A crawler's camera looks out through its front wall, and this part holds the window and seals the opening to IP65. From the wall's outer face, the wall is 5.6 mm thick with a 10.3 mm hole and a recess 16.3 mm wide and 1.5 mm deep for a 16 mm bonded seal; inside, the camera's 7 mm lens ends level with the outer face and its 14 mm holder starts 12.5 mm behind it. The window is a clear disc, 11.8 mm across and 1.5 mm thick, nothing may cut into the wide view, and the front meets knocks and grit; 50 a year.

I need a sealed window in front of a lens that already fills most of the hole. A turned aluminium bezel with a hollow threaded stem does it in one piece, and dark anodising cuts stray reflections.

The stem is M10 x 0.75 with a 7.5 mm bore, which clears the lens by 0.25 mm all round. A coarser thread would leave less wall. The stem is 11.5 mm long: through the 5.6 mm wall it has 5.9 mm left for a thin nut, and it stops 1 mm short of the lens holder.

The 14 mm head presses on the bonded seal's ring and stands 3 mm proud. The window is glued into a 12 mm seat, flush with the front.

Behind the window the bore opens as a cone to 10.5 mm. From the middle of the lens the front edge of the seat lies 63 degrees off the axis, so from there the bezel leaves a view about 126 degrees wide.

CAD program (CadQuery, mm):

```python
"""Camera bezel."""

import cadquery as cq

EDGE, LEAD_IN = 0.3, 0.5  # broken edge, lead-in chamfer
WINDOW_T = 1.5
BEZEL_D = 14
BEZEL_H = 3
CAMERA_WINDOW_D = 12
BEZEL_STEM = 10
BEZEL_STEM_L = 11.5
BEZEL_BORE = 7.5

# Half sections as (radius, z), both rising in z
BEZEL_OUTSIDE = [
    (BEZEL_BORE / 2, -BEZEL_STEM_L),
    (BEZEL_STEM / 2 - LEAD_IN, -BEZEL_STEM_L),
    (BEZEL_STEM / 2, -BEZEL_STEM_L + LEAD_IN),
    (BEZEL_STEM / 2, 0),
    (BEZEL_D / 2 - EDGE, 0),
    (BEZEL_D / 2, EDGE),
    (BEZEL_D / 2, BEZEL_H - EDGE),
    (BEZEL_D / 2 - EDGE, BEZEL_H),
    (CAMERA_WINDOW_D / 2, BEZEL_H),
]
BEZEL_INSIDE = [
    (BEZEL_BORE / 2, 0),
    ((CAMERA_WINDOW_D - 1.5) / 2, BEZEL_H - WINDOW_T),
    (CAMERA_WINDOW_D / 2, BEZEL_H - WINDOW_T),
]

result = (
    cq.Workplane("XZ")
    .polyline([*BEZEL_OUTSIDE, *reversed(BEZEL_INSIDE)])
    .close()
    .revolve(360, (0, 0), (0, 1))
)
```
